- Closes a methanol wash bottle and aims its jet; 200,000 a year, low cost.
- Heights are from the top of the bottle's rim, on the bottle's axis.
- Neck: 38-430 thread, 37.5 mm major, 4.23 mm pitch, two turns from -13.5 to -22 mm; a 43 mm bead starts at -26.7 mm. Mouth bore 28 mm down to -9 mm, bevelled to 30.4 mm at the rim; rim 34.5 mm outside.
- Dip tube to be held: 7 mm outside (±0.05), 5 mm bore, top end at +1 mm. It must resist a 10 N pull and seal.
- Jet of 1 to 3 mL/s of methanol at 5 kPa in the bottle, with the level as low as -175 mm.
- Tip at least 87 mm from the axis; last 60 mm enters a 10 mm neck; nothing above +80 mm.
- 10 N downward on the tip; 14 kPa without leaks.
- Gloved hands, under three turns, 0 to 50 °C.

With 10 N at about 93 mm from the axis, any joint between cap and spout would carry 930 N·mm and have to seal. So both are one PP injection moulding. The spout is moulded straight over a tapered core, then bent hot on a 19 mm radius.

The stem tapers from 8.8 to 6.4 mm with a 1.5 mm wall. Its 25 MPa in the bend needs a hot test. Eight gussets spread the moment into the 2 mm roof. A 0.9 mm outlet gives about 1.5 mL/s at the lowest level.

A 28.4 mm ring with a tapered nose plugs the mouth, and a separate ring stops on the rim, so tightening doesn't overdrive the seal. The tube's socket has a 6.7 mm barb ring for grip and a 7.1 mm bore behind it for guidance. With a 6.8 mm barb the relaxed grip could fall to about 7 N at the loosest tolerances, short of the 10 N asked: the smallest tube, 6.95 mm, would overlap it by at most 0.15 mm. The 0.1 mm more raises the 7 N by at least two thirds, to over 11 N. Sixty-two ribs help gloved fingers.

The part in FreeCAD (millimetres):

```python
"""Closure. Cap and spout are one moulding.

The origin is the middle of the skirt's rim, 23.5 mm below the top of the bottle's rim. Z points up, the spout to -Y.
"""

import math
import FreeCAD as App
import Part
from FreeCAD import Vector

MOUTH_D = 28
THREAD_D = 37.5
CAP_D, CAP_H, CAP_EDGE, BAND_H = 41.5, 26.5, 1, 8.5
RIBS, RIB_R, RIB_H, RIB_SET_BACK = 62, 0.75, 0.4, 0.05
DRAFT, ROOT_R, LEAD_IN = 0.6, 0.5, 0.5
ROOF = 2
SEAT_Z, SEAT_D, SEAT_W = 23.5, 32.5, 1.2  # ring on which the rim stops, under the 24 of a 38-430 neck
CAP_THREAD_START = 1  # from there the thread runs up to the seat, so that its core can unscrew
PLUG_H, PLUG_WALL, PLUG_GRIP = 6.5, 1.1, 0.4  # ring that seals in the mouth
PLUG_LAND, PLUG_NOSE, PLUG_LEAD = 2, 1.5, 0.6  # its sealing land, and its taper along and across
SOCKET_H, SOCKET_WALL, SOCKET_PLAY = 8, 1, 0.1  # steadies the dip tube's end at its shoulder
BARB_H, BARB_LAND, BARB_GRIP = 1, 1, 0.3  # ring in the socket's mouth that holds and seals the tube
GUSSETS, GUSSET_T, GUSSET_D = 8, 0.9, 23  # under the roof, to carry the spout
GUSSET_H, GUSSET_END_H = 5, 1  # at the socket, and GUSSET_T beyond the outer end, which is itself 1.5 high
STEM_D, STEM_H = 8.8, 29.5
BEND_R, BEND_ANGLE = 19, 101.5
ARM_L = 50
CONE_D, CONE_L, TIP_D = 6.4, 22.5, 2
STEM_WALL, OUTLET_D = 1.5, 0.9
TUBE_D = 7
CEILING = CAP_H - ROOF
BEND = math.radians(BEND_ANGLE)
STEM_L = STEM_H + BEND_R * BEND + ARM_L
SLOPE = math.tan(math.radians(DRAFT))
X_AXIS, Z_AXIS = Vector(1, 0, 0), Vector(0, 0, 1)


def turned(points):
    """Solid of revolution about Z, from the (x, z) corners of its section."""
    outline = [Vector(x, 0, z) for x, z in points]
    face = Part.Face(Part.makePolygon(outline + outline[:1]))
    return face.revolve(Vector(0, 0, 0), Z_AXIS, 360)


def gussets():
    """Radial ribs under the ceiling, which end clear of the seal ring."""
    inner, outer = (TUBE_D + SOCKET_WALL) / 2, GUSSET_D / 2
    sections = []
    for z, inset in ((CEILING - GUSSET_H, SLOPE * GUSSET_H), (CEILING, 0)):
        x1, x2, y = inner + inset, outer - inset, GUSSET_T / 2 - inset
        sections.append(Part.makePolygon([
            Vector(x1, -y, z), Vector(x2, -y, z), Vector(x2, y, z), Vector(x1, y, z), Vector(x1, -y, z)]))
    gusset = Part.makeLoft(sections, True, True)
    star = Part.makeCompound(
        [gusset.rotated(Vector(0, 0, 0), Z_AXIS, i * 360 / GUSSETS) for i in range(GUSSETS)])
    return star.cut(turned([
        (inner + SOCKET_WALL, CEILING - GUSSET_H), (outer + GUSSET_T, CEILING - GUSSET_H),
        (outer + GUSSET_T, CEILING - GUSSET_END_H)]))


def cap():
    """The closure without its spout."""
    skirt, bore = THREAD_D / 2, STEM_D / 2 - STEM_WALL
    plug, plug_end = (MOUTH_D + PLUG_GRIP) / 2, CEILING - PLUG_H
    socket, socket_end = (TUBE_D + SOCKET_PLAY) / 2, CEILING - SOCKET_H
    barb, barb_z = (TUBE_D - BARB_GRIP) / 2, socket_end + BARB_H
    barb_back = barb_z + BARB_LAND + LEAD_IN
    band, rib_l = CAP_D / 2 - SLOPE * BAND_H, CAP_H - BAND_H
    lean = SLOPE * rib_l
    socket_root = (socket + SOCKET_WALL + SLOPE * SOCKET_H, CEILING)
    plug_root = (plug - PLUG_WALL - SLOPE * PLUG_H, CEILING)
    land_top = plug_end + PLUG_NOSE + PLUG_LAND
    seal_root = (plug + SLOPE * (CEILING - land_top), CEILING)
    skirt_root = (skirt, CEILING)
    body = turned([
        (bore, CAP_H), (bore + SLOPE * ROOF, CEILING),
        # Socket: the shoulder that stops the tube, guide, barb and lead-in
        (socket, CEILING), (socket, barb_back), (barb, barb_z + BARB_LAND), (barb, barb_z),
        (socket, socket_end + LEAD_IN), (socket + LEAD_IN, socket_end), (socket + SOCKET_WALL, socket_end), socket_root,
        # Seal ring, with a tapered nose
        plug_root, (plug - PLUG_WALL, plug_end), (plug - PLUG_LEAD, plug_end),
        (plug, plug_end + PLUG_NOSE), (plug, land_top), seal_root,
        # Skirt: thread, mouth, plain band, ground of the ribs
        skirt_root, (skirt, CAP_THREAD_START), (skirt + LEAD_IN, 0),
        (CAP_D / 2, 0), (band, BAND_H), (band - RIB_H, BAND_H), (band - RIB_H - lean, CAP_H)])
    roots = (socket_root, plug_root, seal_root, skirt_root)
    body = body.makeFillet(ROOT_R, [
        e for e in body.Edges if isinstance(e.Curve, Part.Circle)
        and any(abs(e.Curve.Radius - r) < 1e-6 and abs(e.Curve.Center.z - z) < 1e-6 for r, z in roots)])
    # Seat of the rim
    seat_inner, seat_outer = (SEAT_D - SEAT_W) / 2, (SEAT_D + SEAT_W) / 2
    seat = turned([(seat_inner, SEAT_Z), (seat_outer, SEAT_Z), (seat_outer, CEILING), (seat_inner, CEILING)])
    body = body.multiFuse([seat, gussets()]).removeSplitter()
    # Grip ribs
    rib = Part.makeCone(RIB_R, RIB_R - lean, rib_l, Vector(band - RIB_R - RIB_SET_BACK, 0, BAND_H))
    ribs = [rib.rotated(Vector(0, 0, 0), Z_AXIS, i * 360 / RIBS) for i in range(RIBS)]
    body = body.multiFuse(ribs).removeSplitter()
    # One round edge over roof and ribs
    x, z = band - lean - CAP_EDGE, CAP_H - CAP_EDGE
    start, end = Vector(x + CAP_EDGE, 0, z), Vector(x, 0, z + CAP_EDGE)
    middle = Vector(x + CAP_EDGE * math.sqrt(0.5), 0, z + CAP_EDGE * math.sqrt(0.5))
    corner = Part.makePolygon([
        start, Vector(x + 2 * CAP_EDGE, 0, z), Vector(x + 2 * CAP_EDGE, 0, z + 2 * CAP_EDGE),
        Vector(x, 0, z + 2 * CAP_EDGE), end])
    outline = Part.Wire(corner.Edges + [Part.Arc(end, middle, start).toShape()])
    return body.cut(Part.Face(outline).revolve(Vector(0, 0, 0), Z_AXIS, 360)).removeSplitter()


def bent_spout(wall, tip_d):
    """Stem, bend, arm and tip cone, solid; with a wall, their bore."""
    def radius(run):
        return (STEM_D + (CONE_D - STEM_D) * run / STEM_L) / 2 - wall

    stem = Part.makeCone(radius(0), radius(STEM_H), STEM_H, Vector(0, 0, CAP_H))
    stem_top = Vector(0, 0, CAP_H + STEM_H)
    centre = stem_top - Vector(0, BEND_R, 0)
    path = Part.Arc(*[
        centre + Vector(0, BEND_R * math.cos(angle), BEND_R * math.sin(angle))
        for angle in (0, BEND / 2, BEND)]).toShape()
    sections = []
    for share in (0, 0.25, 0.5, 0.75, 1):
        circle = Part.makeCircle(radius(STEM_H + share * BEND_R * BEND), stem_top)
        sections.append(Part.Wire(circle.rotated(centre, X_AXIS, share * BEND_ANGLE)))
    bend = Part.Wire(path).makePipeShell(sections, True, False)
    # Arm and tip are drawn upright on the stem, then turned round the bend
    arm = Part.makeCone(radius(STEM_L - ARM_L), radius(STEM_L), ARM_L, stem_top)
    tip = Part.makeCone(radius(STEM_L), tip_d / 2, CONE_L, stem_top + Vector(0, 0, ARM_L))
    arm.rotate(centre, X_AXIS, BEND_ANGLE)
    tip.rotate(centre, X_AXIS, BEND_ANGLE)
    return stem.multiFuse([bend, arm, tip]).removeSplitter()


spout = bent_spout

part = cap().fuse(spout(0, TIP_D)).removeSplitter()
circles = [e for e in part.Edges if isinstance(e.Curve, Part.Circle)]
part = part.makeFillet(ROOT_R, [e for e in circles if abs(e.Curve.Radius - STEM_D / 2) < 1e-6])
part = part.cut(spout(STEM_WALL, OUTLET_D)).removeSplitter()

result = part
Part.show(result)
```
